One 15 mm section of a stacked lubricant divider houses a 5 mm piston and its two outlets at 300 bar; 12,000 are needed yearly. Across from the middle and up from the underside, both 60 x 40 mm faces share a gallery (0, 14.5), doses (±10.5, 14.5), returns (±17, 15.5) and (±24.5, 16), and 7 mm rods (±19, 22.5); control ports (±5.5, 7) leave for the next section's chamber ports (±17.5, 7), under 1 mm cord seals, round or oval and 5 mm wide. The piston runs across at height 7, steering supply at 0, control at ±5.5 and doses at ±10.5, between M10 x 1 plugs with 11.8 x 2.5 mm heads and 8.7 x 1.5 mm ringed necks; G1/8 outlets sit on each side and on top at ±10.5, above 3 mm check balls with 4.35 mm pressed retainers, and an M5 x 0.5 screw with a 7.45 mm head, with or without a 3.4 mm coned stem, parts or joins them from top centre.

Many small holes and a close bore call for free-cutting steel bar, milled from five sides, ground and zinc plated. The bore is honed last, as a layer of zinc would use up the piston's play.

The gallery passes 3.75 mm above the bore, so no piston can block it. Supply and dose passages drop 7.5 mm over half the thickness, which makes them 45° drillings from one face. Seal recesses are 0.75 mm deep, a 25% squeeze. The ovals span 12 mm between centres, so each also carries lubricant from control port to chamber port.

Each ball seats on the edge of a 2.2 mm riser below its top port. From the side ports, one level and one 22° drilling reach above and below the seat on a 2.5 mm throat at the centre, where the screw can part the outlets.

The side port comes within 1.6 mm of the rod hole; that wall needs a pressure test.

CAD program (build123d, mm):

```python
"""Slice 10."""

from math import radians, tan
from build123d import *

WIDTH, HEIGHT = 60, 40
SLICE_T = 15
EDGE = 0.3
NEAR, FAR = SIDES = (-1, 1)
ROD_Y, ROD_Z = 19, 22.5
ROD_HOLE = 7.2  # the rods line up the slices
G_D = 9.73
G_CORE = 8.8
G_MOUTH = 10.4
G_THREAD, G_DEPTH = 10, 11.5  # 8.5 of full thread and the lead of a bottoming tap
OUTLET_Z = 32.5
TOP_Y = 10.5
BORE_Z = 7
BORES = {10: 5, 20: 7}
BORE_LEAD, BORE_LEAD_ANGLE = 0.25, 60  # each mouth of the bore
PLUG_POCKET = 12
PLUG_HEAD_H = 2.5
PLUG_NECK_L = 1.5
PLUG_GLAND = 10.3
PLUG_GLAND_MOUTH = 10.6
PLUG_D = 10
PLUG_CORE = 9
PLUG_THREAD, CHAMBER_DEPTH = 11.1, 14  # from the side face
GALLERY_D, PASSAGE_D, DRILL_POINT = 2.5, 2, 118
CONTROL_Y, CHAMBER_Y = 5.5, 17.5  # an oval channel leads a control port to the next slice's chamber port
GALLERY_Z = BORE_Z + SLICE_T / 2  # feed and dose passages leave the bore at 45 degrees
DOSE, DOSE_RETURN, CONTROL_RETURN = (TOP_Y, GALLERY_Z), (17, 15.5), (24.5, 16)  # y and z on the far side
FAR_LINK_Z, NEAR_LINK_Z, SLANT = 30.5, 31, 22  # from the side outlets to above and below the selector's seat
RECESS_D = 5
RECESS_DEPTH = 0.75
RISER_D = 2.2
CHECK_BORE = 3.7
CHECK_DEPTH = 22.5
RETAINER_L = 2.5
RETAINER_SEAT, RETAINER_WAY, RETAINER_DEPTH = 4.3, 4.5, 17  # pressed down to a shoulder
SEAT_H = (CHECK_BORE - RISER_D) / 2 / tan(radians(DRILL_POINT / 2))
SEL_POCKET = 7.5
SEL_MOUTH = 8
SEL_D = 5
SEL_CORE = 4.5
POCKET_DEPTH, SEL_THREAD, SEAT_DEPTH, THROAT_DEPTH = 3.6, 9.4, 11.4, 17.5  # from the top face
STEM_D = 3.4
THROAT_D = 2.5
UP = (Align.CENTER, Align.CENTER, Align.MIN)
DOWN = (Align.CENTER, Align.CENTER, Align.MAX)


def facing(x, y, z, way):
    """A place whose z axis points out of a face."""
    return Location(Plane((x, y, z), z_dir=way))


def front(y, z, x=0):
    return facing(x, y, z, (-1, 0, 0))


def back(y, z, x):
    return facing(x, y, z, (1, 0, 0))


def flank(side, x, z, out=0):
    return facing(x, side * (WIDTH / 2 + out), z, (0, side, 0))


def sided(side, place):
    """A passage's y and z on one side."""
    return side * place[0], place[1]


RETURNS = [sided(s, place) for s in SIDES for place in (DOSE_RETURN, CONTROL_RETURN)]
RINGS = [(0, GALLERY_Z), *[sided(s, DOSE) for s in SIDES], *RETURNS]
OVALS = [(s * (CONTROL_Y + CHAMBER_Y) / 2, BORE_Z) for s in SIDES]
MID, PORT_FLOOR = SLICE_T / 2, WIDTH / 2 - G_DEPTH
SLICE_DRILLINGS = [*[((SLICE_T, y, GALLERY_Z), (MID, y, BORE_Z)) for y in (-TOP_Y, 0, TOP_Y)],
                   ((MID, PORT_FLOOR, FAR_LINK_Z), (MID, STEM_D / 2, FAR_LINK_Z)),
                   ((MID, -PORT_FLOOR, NEAR_LINK_Z), (MID, 0, NEAR_LINK_Z - PORT_FLOOR * tan(radians(SLANT))))]


def drilling(mouth, end):
    """The room of a passage, with the drill's point."""
    way, r = Vector(mouth) - Vector(end), PASSAGE_D / 2
    with BuildPart() as room:
        with Locations(facing(*end, way)):
            Cylinder(r, way.length + PASSAGE_D, align=UP)
            Cone(0, r, r / tan(radians(DRILL_POINT / 2)), align=DOWN)
    return room.part


def block(thickness):
    """A length of 40 mm flat bar with broken edges and the two rod holes."""
    with BuildPart() as part:
        Box(thickness, WIDTH, HEIGHT, align=(Align.MIN, Align.CENTER, Align.MIN))
        chamfer(part.edges(), EDGE)
        with Locations([front(s * ROD_Y, ROD_Z) for s in SIDES]):
            Hole(ROD_HOLE / 2)
    return part.part


def port():
    """The room of a G1/8 port, below its seat."""
    with BuildPart() as room:
        Cone(G_D / 2, G_MOUTH / 2, (G_MOUTH - G_D) / 2, align=DOWN)
        Cylinder(G_D / 2, G_THREAD, align=DOWN)
        Cylinder(G_CORE / 2, G_DEPTH, align=DOWN)
    return room.part


def recesses():
    """Seats of the joint seals, in the face toward the inlet."""
    with BuildPart() as room:
        with BuildSketch(Plane.YZ):
            with Locations(RINGS):
                Circle(RECESS_D / 2)
            with Locations(OVALS):
                SlotCenterToCenter(CHAMBER_Y - CONTROL_Y, RECESS_D)
        extrude(amount=RECESS_DEPTH)
    return room.part


size = 10

with BuildPart() as part:
    add(block(SLICE_T))
    add(recesses(), mode=Mode.SUBTRACT)
    # Gallery and returns pass through; chamber ports and doses come in from the inlet's side, control ports leave by the other
    with Locations(front(0, GALLERY_Z)):
        Hole(GALLERY_D / 2)
    with Locations([front(*place) for place in RETURNS]):
        Hole(PASSAGE_D / 2)
    with Locations([at for s in SIDES for at in (front(s * CHAMBER_Y, BORE_Z), front(*sided(s, DOSE)), back(s * CONTROL_Y, BORE_Z, SLICE_T))]):
        Hole(PASSAGE_D / 2, MID)
    # Piston bore; at each end a lead-in, the metering chamber, and the plug's thread, gland and seat
    with Locations(flank(NEAR, MID, BORE_Z)):
        Hole(BORES[size] / 2)
    with Locations([flank(s, MID, BORE_Z) for s in SIDES]):
        Hole(PLUG_CORE / 2, CHAMBER_DEPTH)
        CounterBoreHole(PLUG_D / 2, PLUG_POCKET / 2, PLUG_HEAD_H, PLUG_THREAD)
        with Locations((0, 0, -PLUG_HEAD_H)):
            CounterSinkHole(PLUG_GLAND / 2, PLUG_GLAND_MOUTH / 2, PLUG_NECK_L, 90)
        with Locations((0, 0, -CHAMBER_DEPTH)):
            Cone(BORES[size] / 2, BORES[size] / 2 + BORE_LEAD, BORE_LEAD / tan(radians(BORE_LEAD_ANGLE / 2)), align=DOWN, mode=Mode.SUBTRACT)
    # Side and top outlets
    with Locations([flank(s, MID, OUTLET_Z) for s in SIDES], [Pos(MID, s * TOP_Y, HEIGHT) for s in SIDES]):
        add(port(), mode=Mode.SUBTRACT)
    # Check valves: the ball seats on the reamed edge of the riser
    with Locations([(MID, s * TOP_Y, HEIGHT) for s in SIDES]):
        CounterBoreHole(RETAINER_SEAT / 2, RETAINER_WAY / 2, RETAINER_DEPTH - RETAINER_L, RETAINER_DEPTH)
        CounterBoreHole(RISER_D / 2, CHECK_BORE / 2, CHECK_DEPTH, HEIGHT - GALLERY_Z)
        with Locations((0, 0, -CHECK_DEPTH)):
            Cone(RISER_D / 2, CHECK_BORE / 2, SEAT_H, align=DOWN, mode=Mode.SUBTRACT)
    with Locations([(MID, *sided(s, DOSE)) for s in SIDES]):
        Cone(0, RISER_D / 2, RISER_D / 2 / tan(radians(DRILL_POINT / 2)), align=DOWN, mode=Mode.SUBTRACT)
    # Selector's pocket, thread, seat and throat
    with Locations((MID, 0, HEIGHT)):
        CounterSinkHole(SEL_POCKET / 2, SEL_MOUTH / 2, POCKET_DEPTH, 90)
        Hole(SEL_D / 2, SEL_THREAD)
        CounterBoreHole(THROAT_D / 2, SEL_CORE / 2, SEAT_DEPTH, THROAT_DEPTH)
    for passage in SLICE_DRILLINGS:
        add(drilling(*passage), mode=Mode.SUBTRACT)

result = part.part
```
